In a small gripper cylinder a spring closes the fingers, with air to help it, and air from the other side opens them; this piston carries the forces both ways to the rod. Heights run forward from its rear face.

- Bore: 28 mm; stops 23 mm apart, travel 8 mm.
- Front stop: a flat 18 mm face round the rod. Rear stop: a ring, 22.5 to 26.9 mm across.
- Rod: 8 mm nominal, 7.96 mm over its chrome, entering 3 mm from the front, held by an M4 cap screw from the rear on a 9 × 1 mm sealing washer.
- Spring: 21 mm outside, 16.8 mm inside; its front end bears at 8.5 mm; 126 to 159 N.
- Seal: O-ring 24 × 2.
- Magnet ring, 26 × 18 × 2 mm, its rear face at 10.5 mm, read by switches outside the bore.
- Opening air: up to 6.5 bar, from a 5 mm port centred 3 mm behind the front stop.
- Closing air: 3 bar, at most 4, on the rear of the piston; 185 N at 3 bar, added to the spring's force. It is vented for opening.
- 400 a year.

Stops 23 mm apart with 8 mm of travel leave 15 mm for the piston, so things have to nest. The spring sits in a 22 mm pocket, 8.5 mm deep, with the M4 screw's head inside the coil. Between the washer and the rod's end 3.5 mm of floor remains.

The O-ring's groove lies round the pocket with 1.2 mm of wall between them. Its floor is 24.45 mm across, which squeezes the cord by 11 %: enough to seal, with little drag.

In front of the 27.85 mm band, the magnet sits on a 17.9 mm seat and a 15 mm boss meets the stop. The space round them lets the opening air in even when the piston is fully forward.

Aluminium 6061 does not disturb the magnet's field. The part is turned, with seat, band, groove and rod pilot in one chucking so that they share an axis, then hard-anodised with the rod pilot plugged: a 0.05 mm coat would narrow the pilot by 0.05 mm, and the rod has only 0.04 mm of play in it.

The part in FreeCAD (millimetres):

```python
"""Piston."""

import FreeCAD as App
import Part
from FreeCAD import Vector

CLEARANCE = {2: 2.4, 3: 3.4, 4: 4.5, 5: 5.5}
LEAD_IN = 0.3
RING_EDGE = 0.5
BORE = 28
ROD_D = 8
PISTON_D, PISTON_L, PISTON_BOSS_D, PISTON_BOSS_L, PISTON_PILOT = 27.85, 15, 15, 4.5, 3
PISTON_POCKET = 22
PISTON_POCKET_L = 8.5
MAGNET_SEAT_D = 17.9
MAGNET_SEAT_L = 2.5
GROOVE_W = 2.65
PISTON_GROOVE_Z = 4
PISTON_GROOVE_D = 24.45
PISTON_BAND_END = PISTON_L - PISTON_BOSS_L
UP = Vector(0, 0, 1)
DOWN = Vector(0, 0, -1)


def flat_hole(d, depth, start, way, lead=0):
    hole = Part.makeCylinder(d / 2, depth, start, way)
    if lead:
        hole = hole.fuse(Part.makeCone(d / 2 + lead, d / 2, lead, start, way))
    return hole


def turned(profile):
    """A turned body about z from its half section: corners (radius, z)."""
    points = [Vector(r, 0, z) for r, z in profile]
    section = Part.Face(Part.makePolygon(points + points[:1]))
    return section.revolve(Vector(0, 0, 0), UP, 360)


MAGNET_SEAT_END = PISTON_BAND_END + MAGNET_SEAT_L
PISTON_OUTSIDE = [(PISTON_BOSS_D / 2, PISTON_L), (PISTON_BOSS_D / 2, MAGNET_SEAT_END), (MAGNET_SEAT_D / 2 - LEAD_IN, MAGNET_SEAT_END), (MAGNET_SEAT_D / 2, MAGNET_SEAT_END - LEAD_IN),
                  (MAGNET_SEAT_D / 2, PISTON_BAND_END), (PISTON_D / 2 - LEAD_IN, PISTON_BAND_END), (PISTON_D / 2, PISTON_BAND_END - LEAD_IN),
                  (PISTON_D / 2, LEAD_IN), (PISTON_D / 2 - LEAD_IN, 0)]


def seal_groove(d, z):
    base = Vector(0, 0, z)
    return Part.makeCylinder(BORE / 2, GROOVE_W, base).cut(Part.makeCylinder(d / 2, GROOVE_W, base))


top = Vector(0, 0, PISTON_L)

piston = turned([(0, PISTON_L), *PISTON_OUTSIDE, (0, 0)])
piston = piston.cut(seal_groove(PISTON_GROOVE_D, PISTON_GROOVE_Z))
piston = piston.cut(flat_hole(ROD_D, PISTON_PILOT, top, DOWN, LEAD_IN))
piston = piston.cut(flat_hole(CLEARANCE[4], PISTON_L, top, DOWN))
piston = piston.cut(flat_hole(PISTON_POCKET, PISTON_POCKET_L, Vector(0, 0, 0), UP, RING_EDGE))

result = piston.removeSplitter()
Part.show(result)
```
